On a vending machine's door, a shallow steel box stands out to hold the coin acceptor; this part is the wall that carries the acceptor. It closes the front of a rim whose inside measures 397 x 142 mm with 28.5 mm corners. From the rim's inner lower left corner, the acceptor is centred 278.5 mm across and 68.5 mm up. Its body, 38 x 100 mm, passes through and reaches about 120 mm behind. Four M4 x 10 screws come from the front, 24 mm either side of centre and 53 mm above and below. They first pass the acceptor's 3 mm plate and a 3 mm decorative sheet. The acceptor weighs 0.33 kg, and customers press its return button all day. The machine stands indoors, and 1,200 are made a year.

The screws decide the thickness. They lie close to the corners of the body's opening, which I make 40 x 102 mm for 1 mm of play all round. A tapped M4 hole leaves 3.2 mm of metal to that opening. A pressed-in nut with its 7.9 mm head would leave barely 1.3 mm.

So I thread the plate itself and make it 4 mm thick. The screw's 10 mm are then used exactly: 3 + 3 + 4, with more than five turns of thread and nothing standing out behind.

The plate is laser cut from pickled S235 steel, as cold-rolled DC01 is normally sold only up to 3 mm. It is cut to the rim's inner outline, set flush with its front edge and welded in. It is powder coated with the rim, the four threads masked. At this thickness the acceptor's weight and the pressing at its button need no ribs.

The part in OpenSCAD (millimetres):

```openscad
/*
Coin box front.

Drawn where it stands in the machine: x to the right, z up, the front toward -y.
The rim's inner lower left corner lies at x = -643.5, z = 546.5, its front edge at y = -152.
*/

$fn = 96;

SHEET = 2;
THIN = 1.5;
LEFT_Y = -80;
COIN_BOX = [-645, -245, 545, 690];
COIN_R = 30;
COIN_OUT = 72;
COIN_AT = [-365, 615];
COIN_SCREWS = [for (u = [-1, 1], v = [-1, 1]) [u * 24, v * 53]];
COIN_CUT = [40, 102];

y = LEFT_Y - COIN_OUT + 2 * SHEET;
t = 2 * SHEET;
inset = THIN;
d = 4;
eps = 0.1;

// A rectangle between its four sides.
module span(u0, u1, v0, v1, r, grow = 0) {
    translate([u0 + r, v0 + r])
        offset(r = r + grow)
            square([u1 - u0 - 2 * r, v1 - v0 - 2 * r]);
}

module centred(at, size) {
    span(at[0] - size[0] / 2, at[0] + size[0] / 2,
         at[1] - size[1] / 2, at[1] + size[1] / 2, 2);
}

module dots(spots, d) {
    for (p = spots)
        translate(p) circle(d = d);
}

// Extrudes a sketch toward the front, from the given y.
module pad(y, amount) {
    translate([0, y, 0])
        rotate([90, 0, 0])
            linear_extrude(amount)
                children();
}

difference() {
    pad(y, t)
        span(COIN_BOX[0], COIN_BOX[1], COIN_BOX[2], COIN_BOX[3], COIN_R, -inset);

    pad(y + eps, t + 2 * eps) {
        centred(COIN_AT, COIN_CUT);
        translate(COIN_AT) dots(COIN_SCREWS, d);
    }
}
```
